A washable coarse filter sits behind the return grille of an air shower. Four bars frame it, and this is the long one.

- Finished filter: 625 x 255 x 10 mm, fixed by its holder.
- Contents: a fleece pad 6 mm thick on a wire mesh 2 mm thick, both 623 x 253 mm, bonded into the frame.
- Neighbours: a 255 mm bar of the same section at each end, meeting at 45°.
- The holder's lips overlap the filter's long edges by 11 mm. The frame should block no more air than that needs.
- Load: about 40 Pa of suction, or 0.625 × 0.255 × 40 = 6.4 N on the whole filter.
- It is washed in water every month.
- Two filters per cabin, 400 cabins a year: 1600 bars.

The load is next to nothing, so the bar is there to keep the edge straight and grip the pad. A channel does both. With 1 mm walls in a 10 mm depth it is 8 mm wide inside, exactly the 6 mm pad and the 2 mm mesh.

The lips are 12 mm long over the back. They grip 11 mm of the pad, and the holder's 11 mm overlap stays on metal. The open area is 601 x 231 mm, or 87% of the filter.

1600 bars of 625 mm are 1 km of section a year, which justifies an extrusion die; folding so narrow a channel from sheet would be awkward. 6063-T6 extrudes well in thin walls, and a 10 µm anodised layer stands the monthly wash. The two back edges have a 1 mm radius for the hands. Both ends are sawn at 45°, so four bars close into a flat frame.

The part in CadQuery (millimetres):

```python
"""Prefilter long bar."""

import cadquery as cq

PRE_W = 625
PRE_D = 10
PRE_LIP = 12
PRE_WALL = 1


def filter_channel(depth, lip, wall):
    """Extruded section, its back on x = 0."""
    return (
        cq.Sketch()
        .push([(lip / 2, depth / 2)])
        .rect(lip, depth)
        .reset()
        .push([(wall + lip / 2, depth / 2)])
        .rect(lip, depth - 2 * wall, mode="s")
        .reset()
        .vertices("<X")
        .fillet(wall)
        .reset()
    )


length = PRE_W
depth = PRE_D
lip = PRE_LIP
wall = PRE_WALL

# 45 degree mitres at both ends
mitred = (
    cq.Workplane("XY")
    .polyline(
        [
            (-length / 2, 0),
            (length / 2, 0),
            (length / 2 - lip, lip),
            (-length / 2 + lip, lip),
        ]
    )
    .close()
    .extrude(depth)
)

result = (
    cq.Workplane("YZ")
    .placeSketch(filter_channel(depth, lip, wall))
    .extrude(length / 2, both=True)
    .intersect(mitred)
)
```
